This is the female contact for a 6 mm pin in the Type 2 socket of a car charger. It carries 32 A, and there are five per socket, so 500,000 a year. The whole plug must go in and out with under 100 N; allow 15 N for each of these contacts.

It sits in a moulded bore and is stopped from behind by a plate. Distances run forward from that plate. For the first 3.5 mm the bore is 9.6 mm wide and holds an 8 × 1 mm O-ring, which keeps water from the wiring. From there it narrows from 8.7 to 8.3 mm and ends at 26.3 mm, at a lip with a 6.6 mm hole for the pin.

Through the plate a 10 mm long hole, which narrows from 6 to 5.8 mm, leads to a 6 mm² stranded wire. A steel spring ring, 3 mm wide and 0.25 mm thick, will back the grip close to the mouth.

Expect rain in the socket, and −30 to +50 °C.

Grip, current path and wire joint fit into one turned brass sleeve, silvered for a low contact resistance.

The sleeve is 8 mm outside and drilled 6.2 mm, so the pin rubs only where it is gripped. Two crossed slits, 0.8 mm wide and 17 mm deep, make four fingers. A collet closes them to 5.6 mm at the mouth, and the pin spreads each by 0.2 mm. With the ring's help a finger should press with about 10 N, still to be tested: 4 × 10 × 0.3 = 12 N of friction. That closing step sets the plug force, so it needs its own control.

The ring sits in a groove 0.2 mm deep. The brass under it is the thinnest section, about 12.8 mm², and runs at 2.5 A/mm².

A 9.4 mm collar rests on the plate. In front of it the O-ring's 1 mm cord is squeezed into 0.8 mm. The tail is a crimp barrel, 5.5 mm outside with a 3.6 mm bore, 8 mm deep. Solid brass between the two bores keeps water out of the wire.

The part in build123d (millimetres):

```python
"""Power contact. Its mouth lies at z = 0; Z runs back to the plate, on which the collar rests at z = 26."""

from math import radians, sin
from build123d import *

POWER = dict(pin=6, tube=13.6, sleeve=8, bore=22, slit=17, tail=5.5, cup=3.6, spring=True)
SLEEVE_Z = 12
BACK_Z = 38
TAIL_Z = 48
BORE_PLAY = 0.2
CLOSE_IN = 0.3
SLIT_W = 0.8
COLLAR_T = 2
COLLAR_RISE = 0.7
CUP_DEPTH = 8
SPRING_Z = 3
SPRING_W = 3
SPRING_SUNK = 0.2
SPRING_GROOVE = [SPRING_Z + s * (SPRING_W / 2 + 0.15) for s in (-1, 1)]
size = POWER
close_in = CLOSE_IN

r, bore, tail, cup, slit = size["sleeve"] / 2, (size["pin"] + BORE_PLAY) / 2, size["tail"] / 2, size["cup"] / 2, size["slit"]
back, end = BACK_Z - SLEEVE_Z, TAIL_Z - SLEEVE_Z
near, far = SPRING_GROOVE
groove = [(r, near), (r - SPRING_SUNK, near), (r - SPRING_SUNK, far), (r, far)] if size["spring"] else []
finger = [(bore, slit), (bore, 0.4), (bore + 0.4, 0), (r, 0), *groove, (r, slit)]
with BuildPart() as sleeve:
    with BuildSketch(Plane.XZ):
        Polygon(*[(x - close_in * (1 - z / slit), z) for x, z in finger],
                (r, back - COLLAR_T), (r + COLLAR_RISE, back - COLLAR_T), (r + COLLAR_RISE, back), (tail, back), (tail, end),
                (cup, end), (cup, end - CUP_DEPTH), (0, end - CUP_DEPTH - 0.6 * cup), (0, size["bore"] + 0.6 * bore), (bore, size["bore"]), align=None)
    revolve(axis=Axis.Z)
    root, mouth = SLIT_W / 2, SLIT_W / 2 - close_in * sin(radians(45))
    for plane in (Plane.XZ, Plane.YZ):
        with BuildSketch(plane):
            Polygon((mouth, 0), (root, slit), (-root, slit), (-mouth, 0), align=None)
        extrude(amount=2 * r, both=True, mode=Mode.SUBTRACT)

result = sleeve.part
```
